- A short rail on the side of a rover's instrument tray, for small brackets that the crew may want to shift.
- Datum: the rail's middle.
- Tray: a vertical tube face with two 4.5 mm holes, 70 mm to either side of the middle. M4 screws come through it from inside the tray.
- Brackets: four, each 21 mm wide, centred at −127, −105, −28 and +127 mm. Each clasps a 30 mm high rail with 0.2 mm of play above and below, and has one M5 screw in front.
- Load: up to 20 N on each bracket.
- Weather, ash, bare hands.
- One a year.

Brackets that may move want a slot, not tapped holes. A 30 × 30 mm T-slot profile has the height that they clasp, and a slot on every side: the rear one takes two M4 nuts for the tray's screws, the front one an M5 nut for each bracket. Nothing needs drilling.

Four brackets pull with 80 N at most, which is little for two M4 screws.

The outer brackets end 137.5 mm from the middle. Sawn to 276 mm, the rail ends just 0.5 mm beyond them. The nuts slide in from the open ends.

Sawn profile has sharp edges at about hand height, so the piece is tumbled. 6063-T6 can stay bare outdoors.

CAD program (CadQuery, mm):

```python
"""Front bar."""

import cadquery as cq

BOX_PROFILE = 30
FRONT_BAR = 276
mouth, lip, wide, deep = 6.2, 2.5, 14, 8.5  # T-slot profile: mouth, lip, width and depth of the slot

half = BOX_PROFILE / 2
side = [
    (half + 1, mouth / 2),
    (half - lip, mouth / 2),
    (half - lip, wide / 2),
    (half - deep + (wide - mouth) / 2, wide / 2),
    (half - deep, mouth / 2),
]

bar = (
    cq.Workplane("XY")
    .box(BOX_PROFILE, BOX_PROFILE, FRONT_BAR)
    .edges("|Z")
    .fillet(BOX_PROFILE / 12)
    .faces(">Z")
    .workplane(origin=(0, 0, 0))
    .hole(2 * 3.4)
)

slot = (
    cq.Workplane("XY")
    .polyline(side + [(a, -b) for a, b in side[::-1]])
    .close()
    .extrude(FRONT_BAR / 2 + 1, both=True)
)
for turn in (0, 90, 180, 270):
    bar = bar.cut(slot.rotate((0, 0, 0), (0, 0, 1), turn))

result = bar
```
